The front of a robot vacuum rests on one small wheel that trails and swivels freely. This part holds that wheel. Heights are from the floor, the rest from the swivel axis.

- Chassis: a round well of 49 mm diameter with its roof at 28 mm. Above it a neck is bored 7.1 mm at 28 mm, widening to 7.3 mm at its top, 37 mm up. The space over the neck is free to 44 mm.
- Wheel: 24 mm diameter, 22 mm wide, bored 3.2 mm for a 3 mm knurled steel pin, 30 mm long. Its axis lies 9 mm behind the swivel axis, 12 mm up.
- Load: 20 N upward through the wheel, turning endlessly.
- It must not fall out when the robot is lifted.
- Hair and grit get in, so the well should be filled as far as possible. Nothing but the wheel may come below 5 mm.
- Yearly need: 200,000.

Rather than two bare prongs I make a bowl, 46 mm across, that nearly fills the well and leaves 1.5 mm all round. Hair then finds little room to wind into. PA6 suits a part that slides on its own stem and takes knocks, and it moulds in one piece with a single side core for the wheel's pin.

The wheel runs in a slot 23 mm wide at its mouth, with 1 mm free above. The draft narrows the slot upward, so half a millimetre is free on each side at the mouth and 0.3 mm at the top of the wheel's flanks. The pin presses into cheeks 2.2 mm thick. Under 20 N the pressure there is 20 / (2 × 2.2 × 3) = 1.5 MPa. Between cheeks and bowl the piece is hollow from above, which keeps the walls near 2 mm.

An 11 mm thrust face bears on the well's roof. The stem is 7 mm thick at its foot and ends 0.2 mm above the neck. A screw and a large washer on its end keep the fork in the chassis without clamping it.

The part in FreeCAD (millimetres):

```python
"""Caster fork. A bowl that swivels in its well, with a slot for the wheel."""

import math
import FreeCAD as App
import Part
from FreeCAD import Vector

WALL = 2
DRAFT = 0.6  # degrees
SLOPE = math.tan(math.radians(DRAFT))
PLAY = 0.2  # running fit of moulded pieces
PILOT = 2
PILOT_DEPTH = 9
KNURL = 0.02  # a knurled pin in its hole; the knurl itself is not drawn


def rect(x0, x1, y0, y1, r, z):
    """A rectangular wire at height z, with its two corners at y0 rounded."""
    up = Vector(0, 0, 1)
    return Part.Wire([
        Part.makeLine(Vector(x0, y1, z), Vector(x0, y0 + r, z)),
        Part.makeCircle(r, Vector(x0 + r, y0 + r, z), up, 180, 270),
        Part.makeLine(Vector(x0 + r, y0, z), Vector(x1 - r, y0, z)),
        Part.makeCircle(r, Vector(x1 - r, y0 + r, z), up, 270, 360),
        Part.makeLine(Vector(x1, y0 + r, z), Vector(x1, y1, z)),
        Part.makeLine(Vector(x1, y1, z), Vector(x0, y1, z)),
    ])


def prism(x0, x1, y0, y1, r, start, end):
    """A rounded block from one height to another; it narrows toward the end by the draft."""
    inset = (end - start) * SLOPE
    return Part.makeLoft([
        rect(x0, x1, y0, y1, r, start),
        rect(x0 + inset, x1 - inset, y0 + inset, y1 - inset, r - inset, end),
    ], True, True)


def bowl(r0, r1, start, end, rounding):
    """An upright cone with a rounded bottom edge."""
    cone = Part.makeCone(r0, r1, end - start, Vector(0, 0, start))
    rim = [e for e in cone.Edges
           if isinstance(e.Curve, Part.Circle) and abs(e.CenterOfMass.z - start) < 1e-4]
    return cone.makeFillet(rounding, rim)


CASTER_WELL = 49
CASTER_ROOF = 28
CASTER_NECK = 37
CASTER_D = 24
CASTER_W = 22
CASTER_TRAIL = 9
CASTER_STEM = 7
CASTER_PIN = (3, 30)

r, top, low = CASTER_WELL / 2 - 1.5, CASTER_ROOF - 1, 7.5

fork = bowl(r - 0.3, r, low, top, 11)
room = bowl(r - 0.3 - WALL, r - WALL, low + WALL, top, 9)
housing = prism(-CASTER_W / 2 - 2.7, CASTER_W / 2 + 2.7,
                CASTER_TRAIL - CASTER_D / 2 - 3.4, 30, 2, 4, top + 1)
fork = fork.cut(room.cut(housing))

caster_slot = prism(-CASTER_W / 2 - 0.5, CASTER_W / 2 + 0.5,
                    CASTER_TRAIL - CASTER_D / 2 - 1.2, 30, 1, 4, CASTER_D + 1)
fork = fork.cut(caster_slot)

thrust = Part.makeCylinder((CASTER_STEM + 4) / 2, CASTER_ROOF - 0.05 - top, Vector(0, 0, top))  # thrust face

# Screw boss, with its pilot hole at the end
end = CASTER_NECK + PLAY
stem_r = (CASTER_STEM - 0.2) / 2
stem = Part.makeCone(stem_r + (end - top) * SLOPE, stem_r, end - top, Vector(0, 0, top))
fork = fork.multiFuse([thrust, stem]).removeSplitter()

pilot_r = (PILOT + 0.08) / 2
pilot = Part.makeCone(pilot_r - PILOT_DEPTH * SLOPE, pilot_r, PILOT_DEPTH, Vector(0, 0, end - PILOT_DEPTH))
fork = fork.cut(pilot)

pin = Part.makeCylinder((CASTER_PIN[0] - KNURL) / 2, 2 * r,
                        Vector(-r, CASTER_TRAIL, CASTER_D / 2), Vector(1, 0, 0))
fork = fork.cut(pin)

result = fork.removeSplitter()
Part.show(result)
```
